This shield closes a servo motor's rear, carries its rear bearing and houses encoder and cable outlets. Coordinates: x right seen from the shaft end, z up from the axis, y back from the casing joint.

- Casing: 85 mm bore, 5 mm deep, O-ring sealed; outline 90 mm square with recessed corners, flush.
- Four M5 screws on a 95 mm circle, first at 32.5 degrees, reaching y 24.5.
- Bearing 35 x 11 mm at y 12.5, sliding, 146 N; 90 N wave spring in 2 mm behind it.
- Encoder arm: M3 at x ±24.5, y 34.6. Cable clip: M3 at x 8, z 25, same y.
- Earth: M4 at x 32, y 16.5, facing forward.
- Potted winding: 78 mm across, reaching y 8.5; its collar, 44 mm inside, laps the bearing's hub to y 13.
- Power outlet: 28 mm square, M3 on 22.6 mm, at x 13, y 15, z 55.5.
- Signal outlet: 25 mm square, M2.5 on 19.8 mm, at x −14, y 50.5, z 45.
- Cover: y 63, M3 at x ±39, z ±24.5.
- Phase leads kept from signals.
- Flat flank field for a 28 mm label.
- 30,000 yearly.

So many seats and two rooms in one body call for die-cast A380. The main die opens along the shaft, and a slide from above forms the outlet seats. Draft is 0.6 degrees outside and 1.7 degrees in the deep rooms.

A bulkhead 3.5 mm thick, 3 mm at the spring, divides the inside: phase leads in front, encoder behind. Its 26 mm hole passes the shaft, and its front face seats the wave spring.

The bearing seat is turned to 35.02 mm so that the outer ring can slide. A groove at mid-width takes an O-ring that keeps the ring from creeping. The spigot is turned in the same direction, to 84.93 mm, with its own O-ring groove.

The M5 threads start 12.5 mm behind the joint, which gives each screw 12 mm of engagement. Cored holes thin the thick corners.

Each flank has a shallow channel with a flat floor 28 mm wide, which keeps a label below the surface. Machined faces carry 0.5 mm of casting stock.

CAD program (CadQuery, mm):

```python
"""Rear shield. Here y counts from the motor's mounting face, so the casing joint lies at y = 81.5."""

import cadquery as cq
from math import cos, radians, sin, sqrt, tan

BODY = 90
CROWN_R = 400  # the four sides are crowned
RECESS_AT, RECESS_R, EDGE_R = 29.6, 5.75, 0.8  # the recessed long corners clear an ISO 4762 M6 head on an ISO 7092 washer
CASING_Y1 = 81.5
REAR_Y1 = 144.5
CHANNEL_X, CHANNEL_W, CHANNEL_Y, CHANNEL_RAMP = 43.2, 28, 107, 11  # floor of the channel in each rear flank
TIE_R = 47.5
TIE_ANGLE = 32.5
TIE_MOUTH_D = 6.2
TIE_THREAD_Y = 94
TIE_TAP = 13.2
STOCK = 0.5
DRAFT_OUT, DRAFT_IN, DRAFT_LONG, DRAFT_DEEP = 1.5, 3, 0.6, 1.7
CAST_R = 1.2
FLOOR_R = 0.6
LOBE_CORE_D, LOBE_CORE_R, LOBE_CORE_ANGLE, LOBE_CORE_DEPTH = 6.5, 46.8, 57.5, 26.5
LEAD_IN = 0.5
BOSS_R = 4
REAR_SEAT_D = 85
SPIGOT_L, SPIGOT_PLAY = 4.5, 0.07
CORD, GROOVE_W, GROOVE_DEPTH, GROOVE_LAND = 1.5, 2, 1.2, 1


class REAR:
    d, w, y = 35, 11, 94


REAR_HUB_R, REAR_HUB_Y, REAR_ROOM_R, REAR_FLOAT = 21.5, 93, 39.7, 0.02
CREEP_RING_Y = REAR.y + REAR.w / 2  # an O-ring in the seat keeps the outer ring from turning, and lets it slide
SPRING_SEAT_Y, BULKHEAD_Y, BULKHEAD_HOLE = 107, 110, 26
EARTH_R = 32
EARTH_ANGLE = 0
EARTH_Y = 98
EARTH_TAP = 8.5
ROOM_X, ROOM_Z, ROOM_LOBE, ROOM_RIB_Z, ROOM_RIB_W = 39.6, 40.5, 25.5, 36, 5.2
COVER_SCREW_X, COVER_SCREW_Z, COVER_BOSS, COVER_TAP = 39, 24.5, 3.2, 7.5
ENCODER_Y0 = 117
ARM_T = 0.4
ARM_OUTER_R = 24.5
ARM_TAP = 6.5
ARM_GAP = 0.5  # washers hold the arm off the encoder's face, so that it can flex
ARM_Y = ENCODER_Y0 - ARM_GAP - ARM_T
CLIP_SCREW = (8, 25)


class POWER:
    x, y, seat = 13, 96.5, 55.5
    flange, pitch, screw, tap = 28, 22.6, 3, 6
    neck = 9.5


class FEEDBACK:
    x, y, seat = -14, 132, 45
    flange, pitch, screw, tap = 25, 19.8, 2.5, 6
    neck = 7.5


FLANGE_R = 2.5
PITCH = {2.5: 0.45, 3: 0.5, 4: 0.7, 5: 0.8, 6: 1}  # ISO 261 coarse threads


def facing_front(y):
    return cq.Workplane("XZ", origin=(0, y, 0))


def facing_rear(y):
    return cq.Workplane(cq.Plane((0, y, 0), (1, 0, 0), (0, 1, 0)))


def polar(r, angle):
    return r * cos(radians(angle)), r * sin(radians(angle))


def on_circle(r, count, start=0):
    return [polar(r, start + 360 * k / count) for k in range(count)]


def lean(depth, angle):
    return depth * tan(radians(angle))


def from_front(y, spots, tool):
    """Copies of a tool at spots (x, z), its z axis towards the front."""
    return facing_front(y).pushPoints(spots).eachpoint(lambda loc: tool.moved(loc), True)


def from_rear(y, spots, tool):
    """Copies of a tool at spots (x, z), its z axis towards the rear."""
    return facing_rear(y).pushPoints([(x, -z) for x, z in spots]).eachpoint(lambda loc: tool.moved(loc), True)


TIES = on_circle(TIE_R, 4, TIE_ANGLE)
LOBE_CORES = on_circle(LOBE_CORE_R, 4, LOBE_CORE_ANGLE)
ARM_SCREWS = on_circle(ARM_OUTER_R, 2)
BULKHEAD_BOSSES = [*ARM_SCREWS, CLIP_SCREW]
COVER_SCREWS = [(i * COVER_SCREW_X, j * COVER_SCREW_Z) for i, j in ((1, 1), (-1, 1), (-1, -1), (1, -1))]
EARTH = polar(EARTH_R, EARTH_ANGLE)


def rounding(before, corner, after):
    """Start, middle and end of the arc that rounds a corner (x, y, radius); a sharp corner is one point."""
    at = cq.Vector(corner[:2])
    if len(corner) == 2:
        return [at]
    back, on = ((cq.Vector(p[:2]) - at).normalized() for p in (before, after))
    half, radius = back.getAngle(on) / 2, corner[2]
    return [
        at + back * (radius / tan(half)),
        at + (back + on).normalized() * (radius * (1 / sin(half) - 1)),
        at + on * (radius / tan(half)),
    ]


def outline(plane, *corners):
    """A closed wire through corners (x, y) or (x, y, radius)."""
    turns = [rounding(corners[k - 2], corners[k - 1], corners[k]) for k in range(len(corners))]
    first = turns[-1][-1]
    wire = plane.moveTo(first.x, first.y)
    for start, *arc in turns:
        wire = wire.lineTo(start.x, start.y)
        if arc:
            wire = wire.threePointArc(*arc)
    return wire.close()


def turned(*corners):
    """An outline revolved about Y; x is the radius."""
    return outline(cq.Workplane("XY"), *corners).revolve(360, (0, 0, 0), (0, 1, 0))


def rounded_rect(plane, width, height, r):
    return plane.sketch().rect(width, height).vertices().fillet(r).finalize()


def drill_depth(d, depth):
    return depth + 2 * PITCH[d]


def tapped(d, depth):
    """A blind tapped hole from z = 0 down."""
    core, floor = (d - PITCH[d]) / 2, drill_depth(d, depth)
    return (
        cq.Workplane("XZ")
        .polyline([(0, 0), (d / 2, 0), (d / 2, -depth), (core, -depth), (core, -floor), (0, -floor - lean(core, 20))])
        .close()
        .revolve(360, (0, 0, 0), (0, 1, 0))
        .val()
    )


def peg(r, length, draft=DRAFT_IN):
    """A drafted boss or core pin from z = 0 up."""
    return cq.Solid.makeCone(r, r - lean(length, draft), length)


def rear_inset(y):
    """How far draft has drawn the outside of the rear shield in at y."""
    return lean(y - CASING_Y1, DRAFT_LONG)


def body_outline(y):
    """The outside at y: four crowned sides, with recessed corners between them."""
    inset = rear_inset(y)
    crown_r, at, r = CROWN_R - inset, RECESS_AT - inset, RECESS_R + inset
    centre = CROWN_R - BODY / 2
    # The rounding between crown and recess
    reach = sqrt((crown_r - EDGE_R) ** 2 - (at - EDGE_R) ** 2)
    grow = crown_r / (crown_r - EDGE_R)
    edge = reach - centre
    crown_x, crown_z = reach * grow - centre, (at - EDGE_R) * grow
    quarter = [(crown_r - centre, 0), (crown_x, crown_z), (edge, at), (at + r, at), (at, at + r), (at, edge), (crown_z, crown_x)]

    wire = facing_front(y).moveTo(crown_x, -crown_z)
    for c, s in ((1, 0), (0, 1), (-1, 0), (0, -1)):
        p = [(c * x - s * z, s * x + c * z) for x, z in quarter]
        wire = (
            wire.threePointArc(p[0], p[1])
            .radiusArc(p[2], -EDGE_R)
            .lineTo(*p[3])
            .radiusArc(p[4], r)
            .lineTo(*p[5])
            .radiusArc(p[6], -EDGE_R)
        )
    return wire.close()


def channel_floor(y):
    return CHANNEL_X - lean(y - CHANNEL_Y, DRAFT_LONG)


def channel_section(y, floor):
    half, rise = CHANNEL_W / 2, 3
    return outline(facing_front(y), (floor, -half), (floor + rise, -half - 1.5 * rise), (floor + rise, half + 1.5 * rise), (floor, half))


def channel(rows):
    """The channel of the right flank, through rows (y, x of the floor)."""
    return cq.Solid.makeLoft([channel_section(y, floor).val() for y, floor in rows], True)


def room_outline(plane):
    """The encoder room: it follows the outside, and leaves metal round the screws of cover and feedback connector."""
    x, z, lobe = ROOM_X, ROOM_Z, ROOM_LOBE
    boss_x, boss_z = COVER_SCREW_X - COVER_BOSS, COVER_SCREW_Z - COVER_BOSS
    inner, outer = FEEDBACK.x + FEEDBACK.pitch / 2, FEEDBACK.x - FEEDBACK.pitch / 2
    half, low = ROOM_RIB_W / 2, ROOM_RIB_Z
    right = [(x, boss_z, 2), (boss_x, boss_z, 1.5), (boss_x, lobe, 2), (lobe, lobe, 6), (lobe, z, 4.5)]
    left = [(-a, b, r) for a, b, r in reversed(right)]
    ribs = [(inner + half, z, 2), (inner + half, low, 2), (inner - half, low, 2), (inner - half, z, 2), (outer + half, z, 2), (outer + half, low, 2), (-lobe, low, 2)]
    return outline(plane, *right, *ribs, *left[1:], *[(-a, -b, r) for a, b, r in right + left])


def spigot_groove(seat_d, y0):
    """The O-ring groove of a spigot, from y0 back."""
    r = seat_d / 2
    return turned((r - GROOVE_DEPTH, y0), (r, y0), (r, y0 + GROOVE_W), (r - GROOVE_DEPTH, y0 + GROOVE_W))


OUTSIDE = 62
REAR_SPIGOT_R = (REAR_SEAT_D - SPIGOT_PLAY) / 2
REAR_SPIGOT_Y = CASING_Y1 - SPIGOT_L
REAR_GROOVE_Y = CASING_Y1 - GROOVE_LAND - GROOVE_W
REAR_JOINT = [(REAR_SPIGOT_R - 0.4, REAR_SPIGOT_Y), (REAR_SPIGOT_R, REAR_SPIGOT_Y + 0.4), (REAR_SPIGOT_R, CASING_Y1), (OUTSIDE, CASING_Y1)]
REAR_SEAT_R, CREEP_GROOVE_R = (REAR.d + REAR_FLOAT) / 2, REAR.d / 2 + 0.85 * CORD
REAR_BORE = [(REAR_SEAT_R + LEAD_IN, REAR_HUB_Y), (REAR_SEAT_R, REAR_HUB_Y + LEAD_IN), (REAR_SEAT_R, SPRING_SEAT_Y), (BULKHEAD_HOLE / 2 - 1, SPRING_SEAT_Y)]


def lead_way(c):
    """The cored hole under a connector."""
    return peg(c.neck - 0.5, c.seat - 31, 2.2).moved(cq.Location((c.x, c.y, c.seat + STOCK), (1, 0, 0), 180))


def rear_shield_casting():
    y0, y1, hub_y, wall_y = CASING_Y1 - STOCK, REAR_Y1 + STOCK, REAR_HUB_Y - STOCK, SPRING_SEAT_Y - STOCK
    spigot, seat = REAR_SEAT_D / 2 + STOCK, REAR.d / 2 - STOCK

    shield = cq.Workplane(obj=cq.Solid.makeLoft([body_outline(y).val() for y in (y0, y1)], True))
    flank = channel([(CHANNEL_Y - CHANNEL_RAMP, BODY / 2), (CHANNEL_Y, CHANNEL_X), (y1, channel_floor(y1))])
    shield = shield.cut(flank).cut(flank.mirror("YZ"))
    shield = shield.union(from_front(y0, [(0, 0)], peg(spigot + 0.1, y0 - REAR_SPIGOT_Y)))

    for c in (POWER, FEEDBACK):  # pedestal and pad
        foot = lean(c.seat - ROOM_Z - 1, DRAFT_OUT)
        side = c.flange + 2 * foot
        base = cq.Workplane("XY", origin=(c.x, c.y, ROOM_Z + 1))
        shield = shield.union(
            rounded_rect(base, side, side, FLANGE_R + foot).extrude(c.seat + STOCK - ROOM_Z - 1, taper=DRAFT_OUT)
        )
        if c is POWER:  # blend at the pedestal's foot
            reach = c.flange / 2 + 1
            shield = shield.edges(
                cq.selectors.BoxSelector((c.x - reach, c.y - reach, ROOM_Z + 1), (c.x + reach, c.y + reach, BODY / 2))
            ).fillet(FLOOR_R)

    # The lead room with the bearing's hub, and the encoder room behind the bulkhead
    shield = shield.cut(
        turned((0, REAR_SPIGOT_Y), (REAR_ROOM_R, REAR_SPIGOT_Y), (REAR_ROOM_R - lean(wall_y - REAR_SPIGOT_Y, DRAFT_DEEP), wall_y, CAST_R),
               (REAR_HUB_R + 0.6, wall_y, CAST_R), (REAR_HUB_R, hub_y), (seat + 0.25, hub_y), (seat - 0.35, wall_y),
               (BULKHEAD_HOLE / 2 + 0.3, wall_y), (BULKHEAD_HOLE / 2, BULKHEAD_Y), (0, BULKHEAD_Y))
    )
    shield = shield.cut(
        room_outline(facing_front(y1)).extrude(y1 - BULKHEAD_Y, taper=DRAFT_DEEP).faces("<Y").edges().fillet(FLOOR_R)
    )

    # earth boss
    base = facing_front(wall_y + 1).center(*polar(EARTH_R + 2.5, EARTH_ANGLE))
    shield = shield.union(
        rounded_rect(base, 2 * BOSS_R + 6, 2 * BOSS_R + 1, 3).extrude(wall_y + 1 - EARTH_Y, taper=DRAFT_IN)
    )

    return (
        shield.union(from_rear(BULKHEAD_Y, BULKHEAD_BOSSES, peg(BOSS_R, ARM_Y + STOCK - BULKHEAD_Y)))
        .cut(from_rear(y0, LOBE_CORES, peg(LOBE_CORE_D / 2, LOBE_CORE_DEPTH, 2)))
        .cut(from_rear(y0, TIES, peg(TIE_MOUTH_D / 2, TIE_THREAD_Y - y0, DRAFT_DEEP)))
        .cut(from_rear(TIE_THREAD_Y, TIES, peg(1.9, 11)))
        .cut(lead_way(POWER))
        .cut(lead_way(FEEDBACK))
    )


ahead, rim = REAR_SPIGOT_Y - 1, REAR_HUB_R + 1
shield = (
    rear_shield_casting()
    .cut(turned(*REAR_JOINT, (OUTSIDE, ahead)))
    .cut(turned(*REAR_BORE, (0, SPRING_SEAT_Y), (0, ahead), (rim, ahead), (rim, REAR_HUB_Y)))
    .cut(spigot_groove(REAR_SEAT_D, REAR_GROOVE_Y))
    .cut(facing_rear(CREEP_RING_Y).circle(CREEP_GROOVE_R).extrude(GROOVE_W / 2, both=True))
    .cut(facing_rear(REAR_Y1).rect(2 * OUTSIDE, 2 * OUTSIDE).extrude(2 * STOCK))
    .cut(facing_front(ARM_Y).pushPoints(BULKHEAD_BOSSES).circle(BOSS_R).extrude(-2 * STOCK))
)

for c in (POWER, FEEDBACK):
    seat = cq.Workplane("XY", origin=(c.x, c.y, c.seat))
    thread = tapped(c.screw, c.tap)
    shield = shield.cut(seat.rect(c.flange + 1, c.flange + 1).extrude(2 * STOCK))
    screws = cq.Workplane("XY", origin=(c.x, c.y, c.seat)).rarray(c.pitch, c.pitch, 2, 2)
    shield = shield.cut(screws.eachpoint(lambda loc: thread.moved(loc), True))

result = (
    shield.cut(from_front(TIE_THREAD_Y, TIES, tapped(5, TIE_TAP)))
    .cut(from_front(EARTH_Y, [EARTH], tapped(4, EARTH_TAP)))
    .cut(from_rear(ARM_Y, BULKHEAD_BOSSES, tapped(3, ARM_TAP)))
    .cut(from_rear(REAR_Y1, COVER_SCREWS, tapped(3, COVER_TAP)))
)
```
